Behind the front face of a furnace's welded case, an upright must hold the door's keeper, which is pulled forward with up to 350 N at a point 21 mm above its screws. Taking the case's lower right front corner as datum, the keeper's two M4 screws lie 156 mm up, 33 and 65 mm in from the right; the frame is 405 mm high, with front webs 68 mm high at top and bottom, 1.5 mm top and bottom flanges, and a right-hand flange 36 mm wide that has a notch 19 mm high and 13.5 mm deep at the keeper's height. The lining starts 32 mm behind the face and the throat 75 mm in from the right, and we build 3,600 furnaces a year.

The keeper's screws lie 154.5 mm from the lower end of a 402 mm span and the pull 21 mm higher, so the upper end takes 350 × 175.5 / 402 = 153 N and the post bends with 153 × 247.5 = 37,900 N·mm. A flat 1.5 mm strip would fold up, so the post is an angle: a 37.5 mm face flush with the frame and a leg 30 mm deep, 2 mm clear of the lining. Its section modulus is about 370 mm³, which gives 102 MPa.

The face fits between the two webs. The leg runs on behind them to the top and bottom flanges, where it is welded. The face's right edge is welded to the right-hand flange, above and below the notch: the pull acts 23.75 mm to the right of the leg, and its 350 × 23.75 = 8,300 N·mm would otherwise twist the post.

One keeper screw falls inside the right-hand flange's width. A rounded tab, 18 mm high, reaches 13 mm into the notch and carries it, so both screws pull on the post. Two 5.4 mm holes take M4 clinch nuts.

It is steel DC01, laser-cut, folded once and coated with the case.

The part in OpenSCAD (millimetres):

```openscad
// Latch post. An upright angle between the frame's bottom and top flanges that takes the keeper's pull.
// Origin on the front face at the folded edge, 202.5 mm up and 73.5 mm in from the case's lower right front corner;
// x runs downward, y to the right and z forward.

$fn = 96;

WIDTH = 490;
TOP = 570;
DECK = 165;
SHEET = 1.5;
RELIEF = 0.5;  // between the bend and the leg's run-on ends
SEAM = 0.2;
FLANGE = 36;
RAIL_H = 68;
SHELL_H = TOP - DECK;
SHELL_Z = (TOP + DECK) / 2;
CLINCH_D = 5.4;
LATCH_X = 196;
KEEPER_Z = 321;
KEEPER_EAR = 16;
POST_W = 37.5;
POST_D = 30;
POST_TAB = [26, 18];
POST_X = WIDTH / 2 - FLANGE - POST_W;

// A round feature along z.
module rod(d, start, end) {
    translate([0, 0, min(start, end)])
        cylinder(d = d, h = abs(end - start));
}

// A square feature along z.
module block(w, h, start, end) {
    translate([0, 0, (start + end) / 2])
        cube([w, h, abs(end - start)], center = true);
}

// Holes through the wall at each place.
module holes(places, d, reach = 4 * SHEET) {
    for (place = places)
        translate(place) rod(d, -reach, reach);
}

// A rectangle right of and below the origin, with its upper left corner rounded.
module bend(w, h, r) {
    hull() {
        translate([r, -r]) circle(r);
        translate([0, -h]) square([w, h - r]);
        translate([r, -h]) square([w - r, h]);
    }
}

// A folded angle along x, with its flange toward +y and its leg down; origin in the middle of its outer edge.
// The inside radius is one thickness.
module angle(flange, leg, length, t = SHEET) {
    rotate([90, 0, 90])
        linear_extrude(length, center = true)
            difference() {
                bend(flange, leg, 2 * t);
                translate([t, -t]) bend(flange, leg, t);
            }
}

// A slot along y, by its overall length and width.
module slot(length, width) {
    hull()
        for (i = [-1, 1])
            translate([0, i * (length - width) / 2]) circle(d = width);
}

module post() {
    difference() {
        union() {
            angle(POST_W, POST_D, SHELL_H - 2 * (RAIL_H + SEAM));
            translate([0, SHEET / 2])
                block(SHELL_H - 2 * SHEET, SHEET, -2 * SHEET - RELIEF, -POST_D);
            translate([SHELL_Z - KEEPER_Z, POST_W, -SHEET])
                linear_extrude(SHEET) slot(POST_TAB[0], POST_TAB[1]);
        }
        holes([for (i = [-1, 1]) [SHELL_Z - KEEPER_Z, LATCH_X - POST_X + i * KEEPER_EAR]], CLINCH_D);
    }
}

post();
```
